Please design the outer half of a hollow foil's shell, for a vehicle towed under the sea at 5 knots (3.4 kPa).

Datum: leading edge and mid-span.
- The foil is symmetric, with a chord of 520 mm. From the nose its flank is a row of tangent arcs: R16 to a slope of 40°, R80 to 17°, R350 to 0°, then R1830 to the tail.
- The other half meets yours at the chord plane, and is bonded to it and to ribs 98 mm apart. Ribs will be cut to suit your wall.
- The foil stands between two aluminium faces, 440 mm each side of mid-span. Its aluminium spars hold the shell at mid-span only, and the deck gets 40 K warmer in the sun.
- Six M6 cap screws go in from outside, at chord/span (69, 0), (87, ±13.5), (123, ±13.5) and (141, 0). A 12 mm shaft is drawn out at (283, 0).

We need 40 a year.

This is a long, shallow shell, 876 mm by 520 mm and 43 mm deep, open on its flat side. It leaves a form freely, and 40 a year don't justify a mould with two halves. So I form it from 3 mm ASA, which stands sun and salt, and expect 2.8 mm after stretching.

Between ribs the wall is a strip about 94 mm long. At 3.4 kPa its bending stress is 0.0034 x 94² / (2 x 2.8²) = 1.9 MPa, so it needs no stiffeners.

The edge stops 0.075 mm short of the chord plane, which is half the glue line. At the tail the wall closes to a solid edge that bonds to the other half.

Each end stops 2 mm short of its aluminium face. Half the skin outgrows the spars by about 438 x 72e-6 x 40 = 1.3 mm.

Six 11 mm holes pass the 10 mm screw heads, so that the screws clamp metal and not plastic. A 13 mm hole passes the shaft.

The model, in FreeCAD:

```python
"""Outer skin."""

import math
import FreeCAD as App
import Part
from FreeCAD import Vector

POD_AT = 515  # centre line to a pod's axis, each way
BOND = 0.15  # glue line
FOIL_ARCS = [(16, 40), (80, 17), (350, 0), (1830, None)]
FOIL_CHORD = 520
SKIN_T = 2.8
ROOT_AT = 75  # pod's axis to the pads that carry foils and struts
SPAN = 2 * (POD_AT - ROOT_AT)
SKIN_END_GAP = 2
BOLT_WELL_D = 11
SHAFT_WAY_D = 13  # a roll flap's shaft draws out through the foil
ARM_BOLTS = [(69, 0), (87, -13.5), (87, 13.5), (123, -13.5), (123, 13.5), (141, 0)]  # M6; their heads show at mid-span
ROLL_AT = 283  # hinge, as a chord place of the front foils


def sin(degrees):
    return math.sin(math.radians(degrees))


def cos(degrees):
    return math.cos(math.radians(degrees))


def drilled(holes):
    """The room that these holes take."""
    return [Part.makeCylinder(d / 2, 30, Vector(x, 50, z), Vector(0, -1, 0)) for x, z, d in holes]


def flank(arcs, nose, end, inset):
    """One side of an aerofoil, as three points for each arc."""
    x, y, slope, pieces = nose + inset, 0, 90, []
    for radius, last in arcs:
        radius -= inset
        if last is None:
            last = math.degrees(math.asin(sin(slope) - (end - x) / radius))
        pieces.append([(x + radius * (sin(slope) - sin(a)), y + radius * (cos(a) - cos(slope))) for a in (slope, (slope + last) / 2, last)])
        (x, y), slope = pieces[-1][-1], last
    return pieces


def aerofoil(arcs, nose, end, inset=0):
    """A symmetric section along x, cut square at its end, and so much inside the skin."""
    side = flank(arcs, nose, end, inset)
    upper = [Part.Arc(*[Vector(x, y, 0) for x, y in points]).toShape() for points in side]
    lower = [Part.Arc(*[Vector(x, -y, 0) for x, y in reversed(points)]).toShape() for points in reversed(side)]
    x, y = side[-1][-1]
    tail = Part.LineSegment(Vector(x, y, 0), Vector(x, -y, 0)).toShape()
    return Part.Face(Part.Wire([*upper, tail, *lower]))


SKIN_HOLES = [*((x, z, BOLT_WELL_D) for x, z in ARM_BOLTS), (ROLL_AT, 0, SHAFT_WAY_D)]

half_span = SPAN / 2 - SKIN_END_GAP


def spanwise(section, half_length):
    """A section drawn out by so much each way from mid-span."""
    return section.translated(Vector(0, 0, -half_length)).extrude(Vector(0, 0, 2 * half_length))


skin = spanwise(aerofoil(FOIL_ARCS, 0, FOIL_CHORD), half_span)
skin = skin.cut(spanwise(aerofoil(FOIL_ARCS, 0, FOIL_CHORD - 4, SKIN_T), half_span + 1))
skin = skin.common(Part.makeBox(FOIL_CHORD + 20, 60, SPAN, Vector(-10, BOND / 2, -SPAN / 2)))
skin = skin.cut(drilled(SKIN_HOLES))

result = skin
Part.show(result)
```
